- Closes the wiring well under a drone's body and guides the battery leads into it.
- Datum: centre of the body's flat underside, x right, y to the nose.
- Well: a hexagon 116.4 mm across flats, flats at x ±58.2, corners on the y axis.
- Body threads: M3 at (±67, 0) and (0, ±72).
- Leads: four of 7 mm, two through each of two rubber grommets at (0, ±16). The grommets are bought, for a 25 mm hole in a 1.5 mm panel.
- Leg feet start at x ±71.5 where |y| is over 35.
- Load: tugs on the leads, splashes and grass from below. It comes off for service.
- Wanted: 1,000 a year.

This is a flat cover with six holes, so sheet cut by laser needs no mould or die. The grommets want a 1.5 mm panel, and 1.52 mm 5052-H32 fits them. It is anodised against wet grass.

The outline is 142 x 162 mm. It covers the well by 12.8 mm at the side flats and carries all four screws. The sides stop at x ±71, short of the leg feet, and the four slanting edges run inward from there. Corners are rounded to 6 mm so that they don't catch hands or leads.

Screw holes are 3.4 mm for M3. The tightest edge is at x ±67, where 2.3 mm of metal stays outside the hole; that is enough for a cover that carries only lead tugs. Between the two 25 mm grommet holes a 7 mm web remains.

The part in build123d (millimetres):

```python
"""Belly plate. z = 0 is its lower face; the body's underside, the brief's datum, lies on its upper face at z = SHEET."""

from build123d import *

M3_CLEAR = 3.4
SHEET = 1.52
BELLY_SCREWS = [(67, 0), (0, 72), (-67, 0), (0, -72)]
BELLY_PLAN = [(10, -81), (71, -36), (71, 36), (10, 81)]  # right half
GROMMET_Y = 16
GROMMET_HOLE = 25


def both_sides(half):
    """A whole outline, anticlockwise, from its right half listed tail first."""
    return [*half, *((-x, y) for x, y in reversed(half))]


with BuildPart() as plate:
    with BuildSketch() as flat:
        Polygon(*both_sides(BELLY_PLAN), align=None)
        fillet(flat.vertices(), 6)
        with Locations(*BELLY_SCREWS):
            Circle(M3_CLEAR / 2, mode=Mode.SUBTRACT)
        with Locations((0, GROMMET_Y), (0, -GROMMET_Y)):
            Circle(GROMMET_HOLE / 2, mode=Mode.SUBTRACT)
    extrude(amount=SHEET)

result = plate.part
```
